- Presses the upper flange of a rubber bellows against the underside of a mower's chassis, so that hose water stays out.
- Sizes from the bellows' axis and the chassis' flat underside, in mm.
- Bellows flange: 1.3 thick, out to radius 61, six 6.2 holes on radius 55. A sealing bead on radius 50.7 must be squeezed by 0.45 all round.
- Bellows folds below the flange reach radius 47.
- Chassis: six 2.3 pilot holes on radius 55 for 2.9 screws with 5.5 heads, 2.4 high.
- A moving blade guard rises to 25 below the chassis.
- 15,000 a year.

Rubber under a screw keeps creeping, so the squeeze must not depend on tightening. Six lands, 6 mm wide and 1.3 mm high, pass through the flange's holes and stop hard on the chassis. The bead is then squeezed by its full height.

Between screws the ring spans 55 mm and must not bow. Its 3 mm plate has a rim along each edge, 2.5 mm deeper, which makes a channel section. The 9 mm wide channel also takes the screw heads, which end 0.1 mm inside the rims.

The ring runs from radius 49 to 62: 2 mm clear of the folds, and past the flange's outer edge. At 5.5 mm deep it stays far from the guard. PP-GF30 is stiff and unaffected by water, and the shape draws from a plain two-part mould.

CAD program (build123d, mm):

```python
"""Clamp ring. z = 0 is the plate's upper face, 1.3 below the chassis' underside."""

from math import cos, radians, sin, tan
from build123d import *

DRAFT = 1.0
WALL = 3.0  # thickness of the ring's plate
SMALL = (2.3, 3.2, 6.2)
CLAMP_RING_RS = (49, 62)
CLAMP_SCREW_R = 55
BELLOWS_FLANGE = 1.3
BELLOWS_LAND = 6


def polar(radius, count, start=0, about=(0, 0)):
    return [(about[0] + radius * cos(radians(start + 360 * k / count)), about[1] + radius * sin(radians(start + 360 * k / count))) for k in range(count)]


def post(d, root, tip, at=(0, 0), draft=DRAFT):
    """A round boss or cored hole along z, d across at its root and drafted toward its tip."""
    height = abs(tip - root)
    plane = Plane((*at[:2], root), x_dir=(1, 0, 0), z_dir=(0, 0, tip - root))
    return Solid.make_cone(d / 2, d / 2 - height * tan(radians(draft)), height, plane) if draft else Solid.make_cylinder(d / 2, height, plane)


def outline(corners, radius=0):
    """A flat face through corners, each rounded to radius or to its own third number."""
    with BuildSketch() as sketch:
        with BuildLine():
            Polyline(*[corner[:2] for corner in corners], close=True)
        make_face()
        for x, y, r in [(*corner, radius)[:3] for corner in corners]:
            if r:
                fillet(sketch.vertices().sort_by_distance((x, y, 0))[0], r)
    return sketch.face()


def turned(profile):
    """A solid of revolution about z from (radius, z) corners."""
    return Solid.revolve(Plane.XZ * outline(profile), 360, Axis.Z)


CLAMP_SCREWS = polar(CLAMP_SCREW_R, 6)

inner, outer = CLAMP_RING_RS
with BuildPart() as clamp:
    add(turned([(inner, 0), (outer, 0), (outer - 0.1, -5.5), (outer - 1.9, -5.5), (outer - 2, -WALL), (inner + 2, -WALL), (inner + 1.9, -5.5), (inner + 0.1, -5.5)]))
    add([post(BELLOWS_LAND, 0, BELLOWS_FLANGE, at) for at in CLAMP_SCREWS])
    add([post(SMALL[1], BELLOWS_FLANGE, -4, at, -DRAFT) for at in CLAMP_SCREWS], mode=Mode.SUBTRACT)

result = clamp.part
```
